The driver of a ride-on floor scrubber needs an emergency stop, a key switch and two selector switches in front of him, on a plastic desk that slopes 15 degrees; this part holds all four firmly when the stop is struck with a fist. Each control has a 22 mm threaded neck 14 mm long, tightened from behind by a ring nut 29 mm across and 5 thick; the stop's head is 40 mm across and the other collars are 29. The desk is a 5 mm polyethylene skin with a flat area of about 245 x 195 mm, takes M5 rivet nuts, and may be cut away behind the controls; gloved hands and wet cloths are normal, and 400 are needed a year.

Polyethylene creeps, and a ring nut tightened on it would work loose. So the controls clamp on steel, and the steel lies on the desk, which backs it up when the stop is hit.

A 2 mm sheet leaves most of the 14 mm neck for the nut. It is laser-cut, flat and powder-coated, 172 x 144 mm with 12 mm corners, which sits inside the desk's flat area.

The four holes are 22.5 mm. I spread them for gloves: 58 mm between stop and key leaves 23 mm free between their heads, and the closest pair, key and one selector at 46 mm, still has 17 mm between collars. The second selector stands by itself in the opposite corner, 63 mm from the stop.

Four M5 screws near the corners hold the panel. With them out, it comes off with its switches still wired.

Under a bare sheet, water from a wet cloth would creep through the desk's openings to the contacts. So the panel is bedded on a 3 mm bead of butyl sealant, laid on the desk in one loop inside the four screws and round all the openings. It squeezes out to a thin film, through which the desk still backs the steel. It stays soft, so the panel can be prised off, and it is renewed whenever the panel has been off.

The part in build123d (millimetres):

```python
"""Control panel. A loop of butyl sealant, inside the four screws, seals it to the desk."""

from math import radians, sin, tan
from build123d import *

CUT = Mode.SUBTRACT
SIDES = (1, -1)
CLEAR = {3: 3.4, 4: 4.5, 5: 5.5, 6: 6.6, 8: 9, 10: 11, 12: 13.5}
THIN = 2


def polygon(points):
    """A face through (u, v) or (u, v, corner radius)."""
    corners, edges = [], []
    for a, (u, v, *r), b in zip([points[-1], *points], points, [*points[1:], points[0]]):
        p = Vector(u, v)
        back, on = (Vector(*a[:2]) - p).normalized(), (Vector(*b[:2]) - p).normalized()
        half, r = radians(back.get_angle(on)) / 2, r[0] if r else 0
        corners.append([p + back * r / tan(half), p + (back + on).normalized() * r * (1 / sin(half) - 1), p + on * r / tan(half)] if r else [p])
    for corner, following in zip(corners, [*corners[1:], corners[0]]):
        edges += [Edge.make_three_point_arc(*corner)] if len(corner) == 3 else []
        edges += [Edge.make_line(corner[-1], following[0])] if (corner[-1] - following[0]).length > 1e-6 else []
    face = Face(Wire(edges))
    return face if face.normal_at().Z > 0 else -face


def oblong(u, v, r=0):
    return polygon([(u[0], v[0], r), (u[1], v[0], r), (u[1], v[1], r), (u[0], v[1], r)])


def corners(u, v):
    return [(a * u, b * v) for a in SIDES for b in SIDES]


DESK_HOLES = corners(76, 62)
SWITCH_AT = {"stop": (22, -18), "key": (-36, -18), "direction": (-36, 28), "scrub": (54, 36)}
outline = oblong((-86, 86), (-72, 72), 12)
t = THIN
holes = [(CLEAR[5], DESK_HOLES), (22.5, list(SWITCH_AT.values()))]

with BuildPart() as piece:
    with BuildSketch():
        add(outline)
        for d, centres in holes:
            with Locations(*centres):
                Circle(d / 2, mode=CUT)
    extrude(amount=t)

result = piece.part
```
